This shaft floats in magnetic bearings at 27,000 rpm and carries an aluminium pump rotor on its top face. All depths are below that face.

- Rotor: a spigot 24.03 mm across and 10 mm long, pressed in, and six vented M6 screws on a 38 mm circle. No gas may stay trapped.
- Upper touchdown bearing: 50 mm bore, from 14 to 26 mm.
- Magnet and sensor targets, the motor's rotor and collars: 34 mm bore, 49 mm outside, clamped as a stack from 31 to 177 mm by a 7 mm nut, M30 x 1.5.
- Lower touchdown pair: 20 mm bore, from 187 to 211 mm. It also stops the shaft both ways.
- Thrust disc: 15 mm bore, from 211.15 to 224 mm, held by an M10 x 1.25 nut with 13 mm of thread.
- Play at every touchdown face: 0.15 mm.
- The shaft goes in from above, through the upper bearing; the lower parts follow from below.
- It must survive landings at full speed. 400 a year.

Everything but the rotor slides on from below, so the diameters fall steadily from the 56 mm head to the M10 tail, over 235 mm. It is turned in 42CrMo4, hardened for the landings, and ground.

The journals are 49.7 and 19.7 mm, which gives 0.15 mm of play on the radius in the 50 and 20 mm bearings. The upper journal's lower shoulder is also the stop for the target stack, which sits on a 33.98 mm seat. A 26 mm shoulder lies 0.15 mm above the lower pair and catches the shaft when it drops; the thrust disc's hub catches it from below.

Reliefs 2 mm wide let the grinding wheel run out at the stack's shoulder and under the head, and both threads have reliefs too. The lower journal has a radius of 0.4 mm instead where it meets the 26 mm shoulder, and so has the thrust disc's seat where it meets the journal: the wheel can't grind a sharp corner clean, and a landing could start a crack there. The radius clears the bearing's 0.6 mm corner and the 0.5 mm chamfer in the disc's bore. The socket is 1 mm deeper than the spigot, and a 2 mm cross hole vents that space.

The part in build123d (millimetres):

```python
"""Shaft. Its origin is the centre of the top face, with z upward.

Names that end in _Z, and the steps in SHAFT, are heights over the pump's floor; the top face lies at ROTOR_Z.
"""

from build123d import *

RELIEF_W = 3
ROTOR_Z = 280
ROTOR_HOLES = (38, 6, 0)  # circle, number, angle of the first
PILOT_D = 24
PILOT_ROOT = 1.5
PILOT_SOCKET = 11
VENT_D = 2
LANDING_GAP = 0.15
SLIP = 0.02
TOP_BEARING = (50, 72, 12)
LOW_BEARING, LOW_BEARING_Z = (20, 42, 12), 69  # a pair
CORE_D = 34
HEAD_D = 56
HEAD_T = 13
STOP_D = 26
DISC_SEAT = 15
UNDERCUT = 0.3
UNDERCUT_W = 2
ROOT_R = 0.4  # clears the lower bearing's corner of 0.6, and the chamfer of 0.5 in the thrust disc's bore
LOW_POLE_L, TOP_POLE_L = 16, 40  # the upper magnet stands at the rotor's centre of mass, and carries it when the pump lies on its side
SENSOR_L = 8
MOTOR_L = 30
RING_L = 8
COLLAR_L = 4
COLUMN_ROOF_Z = 251
STATORS = (LOW_POLE_L, SENSOR_L, MOTOR_L, SENSOR_L, TOP_POLE_L)
RINGS_Z = [COLUMN_ROOF_Z - RING_L / 2 - sum(length + RING_L for length in STATORS[i:]) for i in range(len(STATORS) + 1)]
DISC_Z = 56
NUT_M = 10
NUT_GRIP = 11
NUT_NECK = 8.2
CLAMP_M = 30
CLAMP_L = 7
CLAMP_NECK = 27.7
CLAMP_Z = RINGS_Z[0] - COLLAR_L / 2
TOP_JOURNAL, LOW_JOURNAL = TOP_BEARING[0] - 2 * LANDING_GAP, LOW_BEARING[0] - 2 * LANDING_GAP
SHAFT = (DISC_Z - NUT_GRIP, LOW_BEARING_Z - LANDING_GAP, LOW_BEARING_Z + 2 * LOW_BEARING[2] + LANDING_GAP,
         CLAMP_Z - CLAMP_L - 1, CLAMP_Z - 1, RINGS_Z[-1] + COLLAR_L / 2, ROTOR_Z - HEAD_T)
SHAFT_VENT = Plane((0, 0, VENT_D / 2 - PILOT_SOCKET + 0.3), z_dir=(0, 1, 0))
PITCH = {2.5: 0.45, 3: 0.5, 4: 0.7, 5: 0.8, 6: 1, 8: 1.25, 10: 1.5, 12: 1.75}
TAP = {2.5: 5.5, 3: 6, 4: 9.5, 5: 11, 6: 12, 8: 18, 12: 23}  # depths of blind threads
HANG = (Align.CENTER, Align.CENTER, Align.MAX)


def section(*corners, datum=0):
    """Half section of a round piece. A corner is (r, z), or (r, z, chamfer or fillet, size)."""
    with BuildSketch(Plane.XZ, mode=Mode.PRIVATE) as sketch:
        with BuildLine():
            Polyline([(r, z - datum) for r, z, *_ in corners], close=True)
        make_face()
        for r, z, blend, size in (corner for corner in corners if len(corner) > 2):
            blend(sketch.vertices().sort_by_distance((r, z - datum))[0], size)
    return sketch.sketch


def tap_drill(m, depth, pitch=None):
    """Diameter and depth of the core hole under a blind thread."""
    pitch = pitch or PITCH[m]
    return round(m - pitch + 0.01, 1), depth + 2 * pitch


def tapped(m, depth=None, pitch=None):
    """Blind threads at the current locations."""
    depth = depth or TAP[m]
    core, reach = tap_drill(m, depth, pitch)
    Cylinder(m / 2, depth, align=HANG, mode=Mode.SUBTRACT)
    Cylinder(core / 2, reach, align=HANG, mode=Mode.SUBTRACT)


def circle_of(holes, z=0, facing=Location()):
    circle, n, first = holes
    return [Rot(0, 0, first + 360 * i / n) * Pos(circle / 2, 0, z) * facing for i in range(n)]


def undercut(r, z):
    """Corners of a grinding relief that begins at z."""
    return (r, z), (r - UNDERCUT, z), (r - UNDERCUT, z + UNDERCUT_W), (r, z + UNDERCUT_W)


top, low, core, disc, relief = TOP_JOURNAL / 2, LOW_JOURNAL / 2, (CORE_D - SLIP) / 2, (DISC_SEAT - SLIP) / 2, NUT_NECK / 2
tail, hub, stop, start, neck, last, head = SHAFT
with BuildPart() as shaft:
    revolve(section((0, tail), (NUT_M / 2, tail, chamfer, 1), (NUT_M / 2, DISC_Z), (relief, DISC_Z), (relief, DISC_Z + RELIEF_W),
                    (disc, DISC_Z + RELIEF_W, chamfer, 0.5), (disc, hub, fillet, ROOT_R), (low, hub, chamfer, 0.3), (low, stop, fillet, ROOT_R),
                    (STOP_D / 2, stop), (STOP_D / 2, start), (CLAMP_M / 2, start, chamfer, 1), (CLAMP_M / 2, neck), (CLAMP_NECK / 2, neck),
                    (CLAMP_NECK / 2, neck + RELIEF_W), (core, neck + RELIEF_W, chamfer, 0.5), *undercut(core, last - UNDERCUT_W),
                    (top, last, chamfer, 0.3), *undercut(top, head - UNDERCUT_W), (HEAD_D / 2, head, chamfer, 0.5),
                    (HEAD_D / 2, ROTOR_Z, chamfer, 0.5), (PILOT_D / 2, ROTOR_Z, chamfer, PILOT_ROOT + 0.1), (PILOT_D / 2, ROTOR_Z - PILOT_SOCKET),
                    (0, ROTOR_Z - PILOT_SOCKET), datum=ROTOR_Z))
    with Locations(circle_of(ROTOR_HOLES)):
        tapped(6)
    with Locations(SHAFT_VENT):
        Hole(VENT_D / 2)

result = shaft.part
```
